A robot vacuum's rigid bumper needs a soft strip round its front, so that it meets furniture gently and leaves no marks. Measured from the floor and the robot's upright centreline, the bumper has a groove from 30.2 to 35.6 mm high and 1.2 mm deep in a flank of 164.8 mm radius that leans inward by 1.8° going up; the groove ends on both sides at a plane 48 mm ahead of the centre, and window panes begin 1 mm above it. The strip takes knocks from 3.25 kg at 0.3 m/s, sees floor cleaner and daylight, and is needed 50,000 times a year.

Each knock brings 0.5 x 3.25 x 0.3² = 0.15 J, so the strip has to be elastic and stand proud of the flank. I choose TPU, with a crest at 166.5 mm radius, about 1.7 mm outside the bumper. An extruded strip would be simpler, but it would be glued in bent and keep pulling at its ends. Moulded to the curve, it lies in the groove without stress.

It is 5.3 mm high, which leaves 0.05 mm above and below, and 0.1 mm at each end, for gluing in. Its back follows the leaning groove floor. The outer face falls by 0.05 mm from the middle towards either edge, so the mould can part along the crest, and then slopes back by 0.45 mm over the last 0.6 mm so that neither the upper nor the lower edge catches on furniture. Cut off flat, each of the two ends would stand about 1.7 mm proud of the flank with a sharp upright edge, which may hook on a chair leg as the robot turns or backs, and pull at the glue. So I round these two edges to a radius of 1.5 mm, which reaches down to the flank; 1 mm would leave a flat step of about 0.5 mm.

CAD program (build123d, mm):

```python
"""Bumper rib."""

import math
from build123d import *

DRAFT = 0.7
BODY_R = 165
SEAM_Z = 25
FLANK_LEAN = 1.8
PANE_T = 1.2
RIB_Z, RIB_END, RIB_R = (30.2, 35.6), -48, 166.5
END_X, END_ROUND = 158.8, 1.5  # half the width across the two ends; radius of their upright edges, down to the flank


def flank(z):
    """Radius of the bumper's outer face at a height."""
    return BODY_R - (z - SEAM_Z) * math.tan(math.radians(FLANK_LEAN))


def upright(face):
    return face if face.normal_at().Z > 0 else -face


def outline(corners, radius=0):
    face = upright(Face(Wire.make_polygon([(x, y, 0) for x, y in corners])))
    return face.fillet_2d(radius, face.vertices()) if radius else face


def oblong(x0, y0, x1, y1, radius=0):
    return outline([(x0, y0), (x1, y0), (x1, y1), (x0, y1)], radius)


def prism(face, z0, z1, draft=DRAFT):
    """The sketch extruded from z0 to z1; it narrows on the way by the draft."""
    solid = Solid.extrude(face.moved(Location((0, 0, z0))), (0, 0, z1 - z0))
    if not draft:
        return solid
    walls = [f for f in solid.faces() if abs(f.normal_at().Z) < 0.5]
    return solid.draft(walls, Plane((0, 0, z0), z_dir=(0, 0, z1 - z0)), draft)


def turned(profile, at=(0, 0)):
    """A section of (radius, height) revolved about an upright axis, with its seam at the rear."""
    section = Plane.YZ * (profile if isinstance(profile, Face) else outline(profile))
    return Solid.revolve(section, 360, Axis.Z).moved(Location((*at, 0)))


low, high, mid = RIB_Z[0] + 0.05, RIB_Z[1] - 0.05, sum(RIB_Z) / 2
with BuildPart() as rib:
    add(turned([(flank(low) - PANE_T, low), (RIB_R - 0.5, low), (RIB_R - 0.05, low + 0.6), (RIB_R, mid), (RIB_R - 0.05, high - 0.6), (RIB_R - 0.5, high), (flank(high) - PANE_T, high)]))
    add(prism(oblong(-END_X, -200, END_X, RIB_END - 0.1, END_ROUND), 0, 80, 0), mode=Mode.INTERSECT)  # rounded ends catch on no chair leg

result = rib.part
```
